A hand pipette's piston needs a head that joins it to the spindle above. The spindle only pushes; a return spring keeps the head against it. For cleaning, the piston comes away downward with the nose cone, and on refitting the head must find the spindle unseen.

Sizes in mm, measured down from the spindle's end face. This face is a ring, 5.1 to 7.8 across, around a hollow that narrows only slightly upward. The spindle turns during setting, while the head may stand still. The steel piston, 3.2 across with its top 5.5 knurled, ends 1 down. The return spring, 4 inside and 5 outside, surrounds the piston and ends 7 down. It pushes with 4.6 N at rest and 6.8 N at full stroke. After standing, the seal can hold the piston back with 4.2 N. The bore around the head is 8.9 wide. Greased, 15 to 40 °C. Please plan for 100,000 a year.

Nothing fastens the head to the spindle, so the piston can leave with the cone. A spigot centres it instead. It is 4.8 mm across in the 5.1 mm hollow, 4 mm long, and tapers to 3.8 mm at its end, so it finds its way in unseen.

A flange 8 mm across bears on the spindle's end. The ring of contact is over 20 mm², so even 6.8 + 4.2 = 11 N gives at most 0.55 MPa, and the spindle can turn on it. Acetal suits this greased sliding. In the 8.9 mm bore the flange keeps 0.45 mm a side.

The piston sits 6 mm deep in a 3.15 mm hole. The 0.05 mm of press and the knurl hold it against the seal's 4.2 N, and a shoulder at the end of the hole takes the downward push. A smaller hole continues through the spigot.

The lower end is 5.8 mm across, enough to seat the whole 5 mm spring. The head is injection moulded, parted at the flange.

CAD program (CadQuery, mm):

```python
"""Piston head.

Z runs up from the head's lower end; the spindle's end face is at z = 7.
SPINDLE_Z and PISTON_Z are the lower ends of spindle and piston, measured up from the nose cone's tip.
"""

import cadquery as cq

PISTON_D = 3.2
SPINDLE_Z = 132
PISTON_Z = 69
PISTON_L = 62
PISTON_HEAD_L = 7
PISTON_SEAT = PISTON_Z + PISTON_L - SPINDLE_Z + PISTON_HEAD_L

bore = PISTON_D / 2 - 0.025  # tight on the piston's knurl

result = (
    cq.Workplane("XZ")
    .polyline([
        (bore, 0), (2.9, 0), (3, PISTON_HEAD_L - 1.4), (4, PISTON_HEAD_L - 1.4),
        (4, PISTON_HEAD_L), (2.4, PISTON_HEAD_L), (2.3, PISTON_HEAD_L + 3),
        (1.9, PISTON_HEAD_L + 4), (0.9, PISTON_HEAD_L + 4),
        (0.85, PISTON_SEAT), (bore, PISTON_SEAT),
    ])
    .close()
    .revolve(360, (0, 0, 0), (0, 1, 0))
)
```
